- Keeps dust out of the open slot along a pneumatic barrel 456 long. A carrier runs along it at up to 3 m/s.
- Heights are from the bore's axis. It lies in a recess 16.6 wide, from 17.85 to the barrel's face at 18, over a slot 6 wide.
- Magnet strips 2.5 wide, centred 5.6 either side of the middle, must hold it down.
- In the carrier it passes through a way 16.6 wide, between heights 24.3 and 28.2, above a web 40 long. Measured from the carrier's middle, noses under it reach heights 24.7 at 20.7 and 24.3 at 23.2, and shoes over it lay it down, from height 19.2 at 45 to 18.2 at 50.2. It must be back on the barrel before the wipers at 58.8.
- At each end, two M3 clamp screws stand 13.3 from the barrel's end and 3.3 either side of the middle.
- A set screw on the middle line, 8.7 from the end, and everything beyond it must stay reachable.
- -10 to +80 °C; the barrel is aluminium.
- 6,000 needed a year.

The magnets decide the material: hardened 420 strip, which they attract and which springs back after each pass. At 0.15 mm thick it lies flush with the barrel's face, and bending to 60 mm radius costs 200,000 x 0.15/120 = 250 MPa. A width of 16 mm covers the slot and both magnets, with 0.3 mm of play each side in the recess.

It climbs 7.5 mm at 16°, which puts it about 1 mm above the floor of the carrier's way, and 0.6 mm at the web's ends, where it already bends down. The lower bends reach 60 x tan 8° = 8.4 mm beyond their corners at 47 mm, so it lies flat from 55.4 mm, 3.4 mm before the wipers.

With its bow in place the strip spans 455 mm, 0.5 mm short of each barrel end. A fork 4.6 mm wide is cut into each end, so the set screw can be turned with this band still clamped. The clamp holes are slots with 2 mm of slip, which let the band be laid flat without tension. Warmed by 60 K, the barrel outgrows it by 12.5e-6 x 456 x 60 = 0.34 mm, and the bow over the web gives up only half of that. As drawn, its slopes less its bends take 2 x 1.054 - 4 x 0.110 = 1.67 mm of extra strip, so the band is cut 456.7 mm long. Pulled tight between noses and shoes it still takes 2 x (0.03 + 0.62 + 0.10) = 1.50 mm, which leaves 0.17 mm to give. The other 0.17 mm would load the strip with 200,000 x 0.17/429 x 2.4 = 190 N and drag it over the noses. So each end must be pushed 0.2 mm further in than drawn before its screws are tightened. The slots allow it. The bow then stands about 1 mm higher, where its slopes less its bends take 2 x 1.347 - 4 x 0.157 = 2.07 mm, and 1.4 mm higher at -10 °C; it has 2.7 mm of room.

The part in CadQuery (millimetres):

```python
"""Outer band. x = 0 at the barrel's middle, z = 0 on the bore's axis.

Screw places count from the barrel's end, negative inward. The bow is drawn with the carrier 4 off the barrel's middle.
"""

import math
import cadquery as cq

STROKE = 300
DEAD_LENGTH = 100  # end face to the middle of the carrier at the end of the stroke
CAP_LENGTH = 22
BARREL_LENGTH = STROKE + 2 * (DEAD_LENGTH - CAP_LENGTH)
SLOT_FACE = 18
BAND = 0.15  # thickness
BAND_RADIUS, BAND_SHORT = 60, 0.5  # bends in the piston, the outer band's gap to each end of the barrel
OUTER_WIDTH, OUTER_Z = 16, SLOT_FACE - BAND
OUTER_RISE, OUTER_ANGLE, OUTER_FOOT = 7.5, 16, 47  # climb over the web
BAND_SLIP = 2  # slots let the outer band be laid flat without tension; its bow takes up the barrel's growth when warm only if each end is pushed 0.2 further in than drawn
LOCK_SCREW_X = -8.7
CLAMP_SCREWS = [(-13.3, y) for y in (-3.3, 3.3)]
CLAMP_HOLE = 3.4
FORK_WIDTH = 4.6  # leaves the set screw, and all from there to the barrel's end, open
CARRIER_TOP = 31
OFF_MIDDLE = 4


def band_corners(end, level, rise, angle, foot, shift):
    """A band's underside as (x, z): flat on the barrel, and led round the web where the piston stands."""
    crest = foot - abs(rise) / math.tan(math.radians(angle))
    return [(-end, level), (shift - foot, level), (shift - crest, level + rise), (shift + crest, level + rise), (shift + foot, level), (end, level)]


def fork(length):
    """The way to the set screw and all beyond it, open to the barrel's end."""
    return (
        cq.Workplane("XY")
        .pushPoints([(-length / 2, 0), (length / 2, 0)])
        .slot2D(-2 * LOCK_SCREW_X + FORK_WIDTH, FORK_WIDTH)
        .extrude(CARRIER_TOP)
    )


length = BARREL_LENGTH

corners = band_corners(length / 2 - BAND_SHORT, OUTER_Z, OUTER_RISE, OUTER_ANGLE, OUTER_FOOT, OFF_MIDDLE)
path = cq.Wire.makePolygon([cq.Vector(x, 0, z) for x, z in corners]).fillet(BAND_RADIUS)
strip = (
    cq.Workplane("YZ", origin=(corners[0][0], 0, 0))
    .center(0, OUTER_Z + BAND / 2)
    .rect(OUTER_WIDTH, BAND)
    .sweep(path, transition="transformed")
)

clamp_slots = (
    cq.Workplane("XY")
    .pushPoints([(side * (length / 2 + x), y) for side in (-1, 1) for x, y in CLAMP_SCREWS])
    .slot2D(BAND_SLIP + CLAMP_HOLE, CLAMP_HOLE)
    .extrude(CARRIER_TOP)
)

result = strip.cut(fork(length)).cut(clamp_slots)
```
